This piece closes a servo motor's rear, holds the rear bearing and encloses its drive. z = 0 is the body's rear face, rearward positive; x right, y up from behind.

- Body: 100 square, 91 bore; M4 tie screws at (±41, ±28.5), 5.3 kN each when warm.
- Bearing: 35 × 11, z = −21 to −10, floating; 384 N radially; a 1 mm spring behind it pushes with 100 N.
- Encoder: 35 across, on the shaft; M3 at (0, ±25), seats at z = −5.
- Earth lug: M3 at (0, 35), seat at z = −1.
- Plugs pass at (18, 30), (−17, 26.5), (−32, 0), (32, −9.5), (22, −22), up to 28 long over their ears and 8 wide, lying at 150°, 0°, 90°, 90° and 45°.
- Two 3.3 pegs: radius 37.5, at 20° and 225°.
- Cover: meets metal at z = 20, with a 1 mm gasket; M3 at (±28.35, ±41) and (±45.3, ±22.4); 4 mm guide pins at (±40.7, 40.7), 15 deep.

IP55, 90 °C; 3,000 a year.

With a bearing housing on one side and a box on the other, this is a die casting in A380. The pilot and bearing seat are turned in one chucking, so the rear bearing lines up with the body's bore.

A 3 mm web, from z = −9 to −6, joins the two and backs the spring. The seat is bored to 35.02 mm, so the bearing can float. Four windows let the five plugs through; two neighbours share one. Bosses on the web carry the encoder and earth lug.

The tie screws bear on a 4 mm floor that rests on the body. Round the bay the walls are 4.2 mm at the rim and about 3 mm at the sunk side panels, with posts for the cover's screws. The corners are cored from both sides to keep them from becoming thick lumps.

The rim is milled to z = 19.2, but its corners stay 0.8 mm higher. They stop the cover, squeeze the gasket by a fifth and carry the earth path. Shallow panels and flutes mark the sides.

The model, in FreeCAD:

```python
"""Rear bracket."""

import math
import FreeCAD as App
import Part
from FreeCAD import Vector

SIDE, BEVEL = 100, 3
BODY_END = 76
BOLT_CIRCLE = 115
BOLT_PITCH = BOLT_CIRCLE * math.cos(math.radians(45))
LEAD_IN = 0.5
STOCK = 0.5
DRAFT_OUT = 1.2
DRAFT_IN = 2.5
DRAFT_SHORT = 5
CLEAR = {2.5: 2.9, 3: 3.4, 4: 4.5}  # clearance holes
PITCH = {2.5: 0.45, 3: 0.5, 4: 0.7, 5: 0.8, 6: 1, 8: 1.25}
REAR_BORE = 91
PILOT_PLAY = 0.06
GROOVE_W = 2
GROOVE_DEPTH = 1.15
TIE_X = 41
TIE_Y = 28.5
SEAT_PLAY = 0.01
REAR_BEARING, REAR_BEARING_Z = (15, 35, 11, 21.4), 55  # 6202; its outer ring floats against the wave spring
ENCODER_Z = 71
WING_R = 25
REAR_SIDE, BAY_END = 99.6, 19.2
BAY_WALL, BRACKET_FLANGE = 4.2, 4
WEB, REAR_GROOVE, CUP_R, BOSS_R, WEB_HOLE = (-9, -6), -5, 41.7, 21, 20
TUBE_R, BOSS_POST = 7.5, 3.6
CORING_AT, CORING_D, CORING_DEPTH = (32, 45), 4.8, 14  # keeps the corners' walls even
CORNER_CORING_D, CORNER_ROOF = 10, 4  # the same from the front
WINDOWS = ((35, 11, 46, 72), (32.5, 16, 112, 129), (32.5, 11, 162, 198), (33.5, 12, 308, 356))  # for the plugs: radius, width, two angles
LUG_AT = (0, 35)
LUG_Z = -1
SEAT_BOSS_D = 8
PANEL_W, FLUTE_W, FLUTE_Y, FLUTE_DEPTH = 37.2, 1.8, (22, 27.5, 33), 1
STEP_W, STEP_Y, STEP_L, STEP_DEPTH = 23.6, 5.8, 7, 0.6  # a deeper field in the left side's panel, seen from behind
COVER_THREAD, COVER_DRILLED = 8, 9.5
LAND_AT, LAND_H = 36.5, 0.8  # corner lands: they set the gasket's squeeze, and earth the cover
RIM = BAY_END + LAND_H
FIN_PITCH = 5.67
COVER_SCREW_X = 5 * FIN_PITCH
COVER_SCREW_Y = 41
SIDE_SCREW_X, SIDE_SCREW_Y = 45.3, 22.4
SIDE_POST_X, SIDE_POST_W, SIDE_POST_SLANT = 42.3, 3, 35  # the flanks slant to let the tie screws pass
GUIDE_HOLE = 4.2
STAY_R = 37.5
STAY_ANGLES = (20, 225, 98, 147, 288)
PEG_HOLE = 3.4


def lean(height, angle):
    return height * math.tan(math.radians(angle))


def polar(r, angle):
    return r * math.cos(math.radians(angle)), r * math.sin(math.radians(angle))


def four(x, y):
    return [(x, y), (-x, y), (-x, -y), (x, -y)]


BOLTS = four(BOLT_PITCH / 2, BOLT_PITCH / 2)
TIES = four(TIE_X, TIE_Y)
COVER_SCREWS = four(COVER_SCREW_X, COVER_SCREW_Y) + four(SIDE_SCREW_X, SIDE_SCREW_Y)
GUIDES = BOLTS[:2]
STAYS = [polar(STAY_R, angle) for angle in STAY_ANGLES]
PEGS = STAYS[:2]
WING_SCREWS = [(0, WING_R), (0, -WING_R)]


def all_round(quarter, radius):
    """The corners (x, y, radius) of an outline that is symmetric about both axes, from its first quarter."""
    upper = [*quarter, *[(-x, y) for x, y in reversed(quarter)]]
    return [(way * x, way * y, radius) for way in (1, -1) for x, y in upper]


def square(side, bevel=BEVEL):
    return all_round([(side / 2, side / 2 - bevel), (side / 2 - bevel, side / 2)], 0)


def slab(x, y, width, height):
    return [(x + i * width / 2, y + j * height / 2, 0) for i, j in ((-1, -1), (1, -1), (1, 1), (-1, 1))]


def rounded(corners, z=0.0, inset=0.0):
    """A closed wire at height z from counterclockwise corners (x, y, radius), with its sides moved inward by inset."""
    points = [Vector(x, y, z) for x, y, radius in corners]
    parts = []
    for k, corner in enumerate(points):
        before = (corner - points[k - 1]).normalize()
        after = (points[(k + 1) % len(points)] - corner).normalize()
        turn = before.cross(after).z
        spread = 1 + before.dot(after)
        corner = corner + Vector(-before.y - after.y, before.x + after.x, 0) * (inset / spread)
        radius = corners[k][2]
        if radius:
            radius -= math.copysign(inset, turn)
            half = abs(turn) / spread  # tangent of half the turn
            middle = corner + (after - before).normalize() * (radius * (math.sqrt(1 + half ** 2) - 1))
            parts.append((corner - before * (radius * half), middle, corner + after * (radius * half)))
        else:
            parts.append((corner,))
    edges = []
    for k, part in enumerate(parts):
        if len(part) == 3:
            edges.append(Part.Arc(*part).toShape())
        edges.append(Part.LineSegment(part[-1], parts[(k + 1) % len(parts)][0]).toShape())
    return Part.Wire(edges)


def half_section(points, radii=()):
    """A section to revolve about Z from (radius, z) corners; radii: (corner's index, fillet radius)."""
    radii = dict(radii)
    wire = rounded([(x, z, radii.get(k, 0)) for k, (x, z) in enumerate(points)])
    wire.rotate(Vector(0, 0, 0), Vector(1, 0, 0), 90)
    return Part.Face(wire)


def revolved(points, radii=()):
    return half_section(points, radii).revolve(Vector(0, 0, 0), Vector(0, 0, 1), 360)


def prism(corners, z0, z1, draft):
    """A solid from z0 to z1 that narrows toward z1; with a negative draft it widens."""
    return Part.makeLoft([rounded(corners, z0), rounded(corners, z1, lean(abs(z1 - z0), draft))], True, True)


def discs(places, d, z0, z1, draft=0):
    """Round solids from z0 to z1; with draft they narrow toward z1."""
    height, way = abs(z1 - z0), Vector(0, 0, math.copysign(1, z1 - z0))
    if draft:
        return [Part.makeCone(d / 2, d / 2 - lean(height, draft), height, Vector(x, y, z0), way) for x, y in places]
    return [Part.makeCylinder(d / 2, height, Vector(x, y, z0), way) for x, y in places]


def tapped(d, thread, drilled):
    """A blind tapped hole that runs down from z = 0, with a flat drilled end."""
    core = (d - PITCH[d]) / 2
    return revolved([(0, 0), (d / 2, 0), (d / 2, -thread), (core, -thread), (core, -drilled), (0, -drilled)])


def bay_corners():
    """The room for the drive, between the corners and the posts for the cover's screws."""
    wall, tube = REAR_SIDE / 2 - BAY_WALL, BOLT_PITCH / 2 - TUBE_R
    face, top = SIDE_POST_X, SIDE_POST_W / 2
    foot = top + lean(wall - face, SIDE_POST_SLANT)
    return all_round([(wall, SIDE_SCREW_Y - foot), (face, SIDE_SCREW_Y - top), (face, SIDE_SCREW_Y + top), (wall, SIDE_SCREW_Y + foot), (wall, tube), (tube, tube),
                      (tube, COVER_SCREW_Y - BOSS_POST), (COVER_SCREW_X - BOSS_POST, COVER_SCREW_Y - BOSS_POST), (COVER_SCREW_X - BOSS_POST, wall)], 1.4)


def bracket_body(z0, z1):
    """The drafted block, with a sunk panel and six flutes on either side."""
    panels = [slab(x, 0, 2 * FLUTE_DEPTH, PANEL_W) for x in (-REAR_SIDE / 2, REAR_SIDE / 2)]
    flutes = [slab(*place, 2 * FLUTE_DEPTH, FLUTE_W) for y in FLUTE_Y for place in four(REAR_SIDE / 2, y)]
    return prism(square(REAR_SIDE), z0, z1, DRAFT_OUT).cut([prism(s, z0, z1, -DRAFT_OUT) for s in panels + flutes])


def slot_arc(radius, width, start, end, z):
    """The outline of a slot along an arc about the origin."""
    inner, outer = [[Vector(*polar(r, a), z) for a in (start, (start + end) / 2, end)] for r in (radius - width / 2, radius + width / 2)]
    first = Vector(*polar(radius, start), z) + Vector(*polar(width / 2, start - 90), 0)
    last = Vector(*polar(radius, end), z) + Vector(*polar(width / 2, end + 90), 0)
    return Part.Wire([Part.Arc(*outer).toShape(),
                      Part.Arc(outer[2], last, inner[2]).toShape(),
                      Part.Arc(inner[2], inner[1], inner[0]).toShape(),
                      Part.Arc(inner[0], first, outer[0]).toShape()])


def windows(z0, z1, draft):
    narrower = 2 * lean(abs(z1 - z0), draft)
    return [Part.makeLoft([slot_arc(radius, width, start, end, z0), slot_arc(radius, width - narrower, start, end, z1)], True, True)
            for radius, width, start, end in WINDOWS]


def bracket_casting():
    front, back = WEB
    rim, nose = RIM + STOCK, REAR_BEARING_Z - BODY_END
    bore, pilot = REAR_BEARING[1] / 2 - STOCK, REAR_BORE / 2 + STOCK
    p = bracket_body(rim, -STOCK)
    p = p.fuse(revolved([(0, 0), (pilot + 0.1, 0), (pilot - 0.2, front), (BOSS_R + 0.5, front), (BOSS_R, nose), (bore, nose),
                         (bore - 0.6, front - STOCK), (0, front - STOCK)], [(3, 1.5), (6, 1)]))
    p = p.cut(prism(bay_corners(), rim, BRACKET_FLANGE, DRAFT_IN))
    p = p.cut(revolved([(0, back), (CUP_R, back), (CUP_R + 0.6, BRACKET_FLANGE), (0, BRACKET_FLANGE)], [(1, 1)]))
    p = p.fuse(discs(WING_SCREWS, SEAT_BOSS_D, back, ENCODER_Z - BODY_END + STOCK, DRAFT_SHORT)
               + discs([LUG_AT], SEAT_BOSS_D, back, LUG_Z + STOCK, DRAFT_IN))
    p = p.removeSplitter()
    p = p.cut(windows(back, front, DRAFT_SHORT))
    p = p.cut(discs([(0, 0)], WEB_HOLE, back, front - STOCK, DRAFT_SHORT))
    p = p.cut(discs(BOLTS, CORNER_CORING_D, -STOCK, RIM - CORNER_ROOF, DRAFT_IN))
    p = p.cut(prism(slab(-REAR_SIDE / 2, STEP_Y, 2 * (FLUTE_DEPTH + lean(rim + STOCK, DRAFT_OUT) + STEP_DEPTH), STEP_W), -STOCK, STEP_L, DRAFT_OUT))
    p = p.cut(discs(four(*CORING_AT), CORING_D, rim, rim - CORING_DEPTH, DRAFT_IN))
    return p


front, nose = WEB[0], REAR_BEARING_Z - BODY_END
pilot, bore = (REAR_BORE - PILOT_PLAY) / 2, (REAR_BEARING[1] + 2 * SEAT_PLAY) / 2
root, g0, g1 = REAR_BORE / 2 - GROOVE_DEPTH, REAR_GROOVE - GROOVE_W / 2, REAR_GROOVE + GROOVE_W / 2
p = bracket_casting()
p = p.cut(revolved([(SIDE, 0), (pilot, 0), (pilot, g1), (root, g1), (root, g0), (pilot, g0), (pilot, front + 1), (pilot - LEAD_IN, front),
                    (SIDE, front)]))
p = p.cut(revolved([(0, front), (bore, front), (bore, nose + LEAD_IN), (bore + LEAD_IN, nose), (0, nose)]))
p = p.cut(Part.makeBox(2 * SIDE, 2 * SIDE, 1, Vector(-SIDE, -SIDE, RIM)))
p = p.cut(Part.makeBox(2 * SIDE, 2 * LAND_AT, LAND_H, Vector(-SIDE, -LAND_AT, BAY_END)))
p = p.cut(Part.makeBox(2 * LAND_AT, 2 * SIDE, LAND_H, Vector(-LAND_AT, -SIDE, BAY_END)))
p = p.cut(discs(GUIDES, GUIDE_HOLE, 0, RIM))
p = p.cut(discs(GUIDES, GUIDE_HOLE + 2 * LEAD_IN, RIM, RIM - 2 * LEAD_IN, 45))
p = p.cut(discs(PEGS, PEG_HOLE, *WEB))
p = p.cut(discs(TIES, CLEAR[4], 0, BRACKET_FLANGE))
for places, seat in ((WING_SCREWS, ENCODER_Z - BODY_END), ([LUG_AT], LUG_Z)):
    p = p.cut(discs(places, SEAT_BOSS_D + 2, seat, seat + 1))
    p = p.cut(discs(places, 3, front - 1, seat))
screw_hole = tapped(3, COVER_THREAD, COVER_DRILLED)
p = p.cut([screw_hole.translated(Vector(x, y, BAY_END)) for x, y in COVER_SCREWS])

result = p.removeSplitter()
Part.show(result)
```
